In a strain wave reducer, a flexible toothed tube rolls inside a fixed internal gear. Design that gear; 1,000 a year are needed.

- The tube has 100 teeth of module 0.085 mm with 25° flanks, 0.085 mm thick at the 8.5 mm pitch circle. Round, its tips are at 8.61 mm and its roots at 8.37 mm.
- A cam springs it oval by 0.085 mm, out at the long axis and in at the short one. The bearing balls between cam and tube are graded by size to set the depth of mesh. Each cam turn must walk the tube back by two teeth.
- The tube slides in from the rear and passes right through.
- Seat: 9.8 ±0.003 mm bore in a steel ring, 15 mm outside, ground to Ra 0.4 and entered from the front, with a stop of 9.1 mm bore at its rear end. Four M1.2 holes and one M1 hole, tapped radially through the ring, open into the seat and take about a tenth of its surface. The room is 1.6 mm long; a turning part runs 0.1 mm in front of it.
- Torque: 0.25 N·m at peak.
- Free play in this mesh: 1.5 arcmin at most.
- Greased, indoors.

Two teeth of walk per turn means 102 teeth. Tips at 8.57 mm and roots at 8.81 mm give 0.105 mm of engagement at the tube's long axis with 0.015 mm of tip clearance. At the short axis the teeth pass 0.065 mm clear. Each flank follows the path a tube tooth takes as the oval passes, plus 0.001 mm of play, which is 0.8 arcmin. A seat at the end of its band shifts that by about 0.9 arcmin, so the balls must be graded to the gear as pressed in.

Heat after cutting would spoil that play. The ring is therefore turned and ground from 42CrMo4 bar that is already hardened and tempered, and the teeth are broached while it sits in a master seat.

The rim is ground to 9.818 ±0.003 mm, and the press fit alone carries the torque. At the loosest, of 0.012 mm of interference, about 0.0026 mm is lost as the ground surfaces (Ra 0.4) flatten. That leaves 16.9 MPa over 1.18 mm of length, less the holes: about 0.33 N·m at a friction of 0.12, against 0.25 N·m. A rim of 9.815 mm would hold only about 0.22 N·m. At the tightest, the ring is squeezed to some 450 MPa behind the tooth roots, about half of what this bar yields at. Behind the tooth roots 0.5 mm of ring remains. The rear end has a lead-in on the rim for pressing and a 0.2 mm chamfer on the teeth for the tube. That leaves 1.4 mm of full tooth.

CAD program (CadQuery, mm):

```python
"""Rear gear. The held gear, with two teeth more."""

from math import asin, atan2, cos, hypot, pi, radians, sin, tan
import cadquery as cq

EDGE = 0.1
LEAD_IN = 0.3
SEAT_EDGE = 0.12  # chamfer at the front end of the rim; the seat has the same
REAR_SEAT_D = 9.8
WEB_W = 1.9  # of the rear ring, round its gear
LIP_W = 0.3  # the stop at the seat's rear end; the gear is pressed down on it
REAR_GEAR_W = WEB_W - LIP_W
PRESS = 0.018  # interference, ground rim in ground seat; with 0.015 the loosest fit would slip at peak torque
MODULE = 0.085
FLANK_ANGLE = 25
FLEX_TEETH = 100
REAR_TEETH = FLEX_TEETH + 2
WAVE = MODULE  # how far the oval stands out at its long axis
FLEX_BORE = 8.2
FLEX_WALL = 0.085  # under the teeth
TOOTH_H = 0.12
TOOTH_W = 0.085  # at the pitch circle: thin teeth leave room for a root radius of a whole module
FLEX_PITCH_R = MODULE * FLEX_TEETH / 2
FLEX_ROOT_R = FLEX_BORE / 2 + FLEX_WALL
FLEX_TIP_R = FLEX_ROOT_R + TOOTH_H
TIP_CLEAR = 0.015  # at the long axis
GEAR_TIP_R = FLEX_ROOT_R + WAVE + TIP_CLEAR
GEAR_ROOT_R = FLEX_TIP_R + WAVE + TIP_CLEAR
BACKLASH = 0.001  # of this mesh, with the gear pressed in: 0.8 arcmin
TOOTH_LEAD = 0.2  # chamfer on the rigid gears' teeth, where the flexspline goes in


def polar(r, angle):
    return r * cos(angle), r * sin(angle)


def toothed(count, flank, inner_r, outer_r, land=False):
    """The arcs of a toothed outline, three points (radius, angle) each; flank is two points on the first flank.

    Troughs are fully rounded; so are the crests, unless they keep a land of the turned circle.
    """
    (x0, y0), (x1, y1) = flank
    lean, half = atan2(y0 - y1, x1 - x0), pi / count
    offset = x0 * sin(lean) + y0 * cos(lean)
    crest = (offset - outer_r * sin(lean)) / (1 - sin(lean))
    trough = (inner_r * sin(lean + half) - offset) / (1 - sin(lean + half))
    x, y = polar(inner_r + trough, half)
    ends = [(outer_r - crest + crest * sin(lean), crest * cos(lean)), (x - trough * sin(lean), y - trough * cos(lean))]
    (top_r, top), (foot_r, foot) = [(hypot(x, y), atan2(y, x)) for x, y in ends]
    if land:
        top_r, top = outer_r, asin(offset / outer_r) - lean
    rounds = [[(top_r, -top), (outer_r, 0), (top_r, top)], [(foot_r, foot), (inner_r, half), (foot_r, 2 * half - foot)]]
    return [[(r, a + 2 * half * k) for r, a in points] for k in range(count) for points in rounds]


def bent(r, angle):
    """Where a point (radius, angle) of the round flexspline lies on the oval; the wall bends without stretching."""
    wall_r = (FLEX_BORE + FLEX_WALL) / 2
    along = WAVE * sin(2 * angle) * (1.5 * (r - wall_r) / wall_r - 0.5)
    return r + WAVE * cos(2 * angle), angle + along / r


def gear_rounds(count):
    """The opening of a rigid gear: each flank just touches the path that a flexspline tooth takes as the oval passes."""
    def reach(r, angle):
        path = []
        for turn in (radians(k / 2) for k in range(-90, 91)):
            far, at = bent(r, angle + turn)
            path.append(polar(far, at - turn * FLEX_TEETH / count))
        x, y = max(path, key=lambda p: p[0] * tan(radians(FLANK_ANGLE)) + p[1])
        return x, y + BACKLASH / 2
    top, foot = FLEX_ROUNDS[0][-1], FLEX_ROUNDS[1][0]
    return toothed(count, [reach(*foot), reach(*top)], GEAR_TIP_R, GEAR_ROOT_R)


def tooth_outline(rounds):
    """The closed wire of a toothed outline: its rounds, and the flanks between them."""
    arcs = [[polar(r, a) for r, a in points] for points in rounds]
    start, middle, end = arcs[0]
    outline = cq.Workplane("XY").moveTo(*start).threePointArc(middle, end)
    for start, middle, end in arcs[1:]:
        outline = outline.lineTo(*start).threePointArc(middle, end)
    return outline.close()


FLEX_FLANK = [(FLEX_PITCH_R + rise, TOOTH_W / 2 - rise * tan(radians(FLANK_ANGLE))) for rise in (0, MODULE)]
FLEX_ROUNDS = toothed(FLEX_TEETH, FLEX_FLANK, FLEX_ROOT_R, FLEX_TIP_R, land=True)
REAR_ROUNDS = gear_rounds(REAR_TEETH)
seat_d = REAR_SEAT_D
width = REAR_GEAR_W
rounds = REAR_ROUNDS

r, pilot = (seat_d + PRESS) / 2, GEAR_TIP_R - EDGE
gear = (
    cq.Workplane("XZ")
    .polyline([(GEAR_TIP_R + TOOTH_LEAD, 0), (r - EDGE, 0), (r, LEAD_IN), (r, width - SEAT_EDGE), (r - SEAT_EDGE, width),
               (pilot, width), (pilot, TOOTH_LEAD + EDGE)])
    .close()
    .revolve(360, (0, 0), (0, 1))
    .cut(tooth_outline(rounds).extrude(width))
)

result = gear
```
